This wheel is the last but one reduction of a steering servo that must survive short stalls at full torque. 3,000 a year are needed.

- Driven by a hardened steel pinion: 10 teeth, module 0.3, 20°, shifted +0.5 module, tip 3.81 mm. Axes 7.79 mm apart; reduction 4.1 to 1.
- It is fixed on its own pinion, whose 9 teeth (module 0.4, shift +0.4) are turned down to 3.7 mm over the top 1.8 mm. The stub enters from below and has a small fillet at its shoulder.
- Height available: 2.1 mm from the housing below to another wheel above. The stub's shoulder lies 0.1 mm above the housing.
- Torque: 0.72 N m at stall, either way. Speed: up to 810 rpm, greased.

The load is high for the height. With 41 teeth the pitch radius is 6.15 mm, so 0.72 N m puts 117 N on a tooth of module 0.3. At 1.8 mm wide, with a form factor near 0.39 and about a third more for the notch at the tooth's foot, that is about 740 MPa at the root. Aluminium is out. 16MnCr5, case-hardened, gives hard flanks and a tough core, and it suits occasional stalls but not endless reversals at full torque.

The width uses what the room allows: 0.1 mm stays free below and 0.2 mm above. The wheel is a plain disc.

It is turned, broached and hobbed. The broached hole follows the stub's nine teeth, 0.01 mm tight, so the torque passes through teeth and not friction. Inside, the hole's teeth stop at a 3.3 mm bore, clear of the stub's roots. A countersink 3.9 mm across on the lower face passes the fillet at the shoulder and lets the wheel sit flat.

The model, in FreeCAD:

```python
"""Third wheel."""

import FreeCAD as App
import Part
from FreeCAD import Vector
from math import acos, cos, degrees, pi, radians, sin, tan


class Teeth:
    """Involute spur teeth. shift and topping are in modules, backlash in millimetres off the tooth."""

    def __init__(self, module, count, shift, topping=0, backlash=0.01):
        self.module = module
        self.count = count
        self.shift = shift
        self.topping = topping
        self.backlash = backlash

    @property
    def pitch_d(self):
        return self.module * self.count

    @property
    def tip_d(self):
        return self.module * (self.count + 2 + 2 * self.shift - 2 * self.topping)

    @property
    def root_d(self):
        return self.module * (self.count - 2.5 + 2 * self.shift)


PRESSURE_ANGLE = 20
WHEEL_3 = Teeth(0.3, 41, 0)
PINION_3 = Teeth(0.4, 9, 0.4, 0.1)
STUB_3_D = 3.7
STUB_GRIP = 0.01
HUB_3_BORE = 3.3
HUB_LEAD = 0.1  # the countersink reaches past the whole broached hole, and clears the fillet at the stub's shoulder


def polar(radius, angle):
    return Vector(radius * cos(radians(angle)), radius * sin(radians(angle)), 0)


WHEEL_3_T = 1.8


def flank(teeth, tip_d=None, grow=0.0):
    """Radius and half angle of a tooth at its root, and at the foot, middle and tip of its involute."""
    alpha = radians(PRESSURE_ANGLE)
    base = teeth.pitch_d / 2 * cos(alpha)
    thick = teeth.module * (pi / 2 + 2 * teeth.shift * tan(alpha)) - teeth.backlash + grow
    half = lambda r: degrees(thick / teeth.pitch_d + tan(alpha) - alpha - tan(acos(base / r)) + acos(base / r))
    root, tip = (teeth.root_d + grow) / 2, ((tip_d or teeth.tip_d) + grow) / 2
    foot = max(base, root)
    return [(root, half(foot))] + [(r, half(r)) for r in (foot, (foot + tip) / 2, tip)]


def gear_face(teeth, tip_d=None, grow=0.0):
    """The toothed outline, with a tooth on +X."""
    root, foot, middle, tip = flank(teeth, tip_d, grow)
    pitch = 360 / teeth.count
    edges = []
    for k in range(teeth.count):
        at = lambda point, side, turn=0: polar(point[0], (k + turn) * pitch + side * point[1])
        if foot[0] > root[0]:
            edges.append(Part.LineSegment(at(root, -1), at(foot, -1)).toShape())
        edges.append(Part.Arc(at(foot, -1), at(middle, -1), at(tip, -1)).toShape())
        edges.append(Part.Arc(at(tip, -1), at(tip, 0), at(tip, 1)).toShape())
        edges.append(Part.Arc(at(tip, 1), at(middle, 1), at(foot, 1)).toShape())
        if foot[0] > root[0]:
            edges.append(Part.LineSegment(at(foot, 1), at(root, 1)).toShape())
        edges.append(Part.Arc(at(root, 1), at(root, 0, 0.5), at(root, -1, 1)).toShape())
    return Part.Face(Part.Wire(edges))


def bore_tool(d, depth, lead):
    """A bore from z = 0 up to depth with its lead-in chamfer."""
    chamfer = Part.makeCone(d / 2 + lead, d / 2, lead)
    return chamfer.fuse(Part.makeCylinder(d / 2, depth - lead, Vector(0, 0, lead)))


teeth = WHEEL_3
width = WHEEL_3_T
pinion = PINION_3
stub_d = STUB_3_D
bore = HUB_3_BORE

wheel = gear_face(teeth).extrude(Vector(0, 0, width))
wheel = wheel.cut(gear_face(pinion, stub_d, -STUB_GRIP).extrude(Vector(0, 0, width)))
wheel = wheel.cut(bore_tool(bore, width, (stub_d - bore) / 2 + HUB_LEAD))

result = wheel
Part.show(result)
```
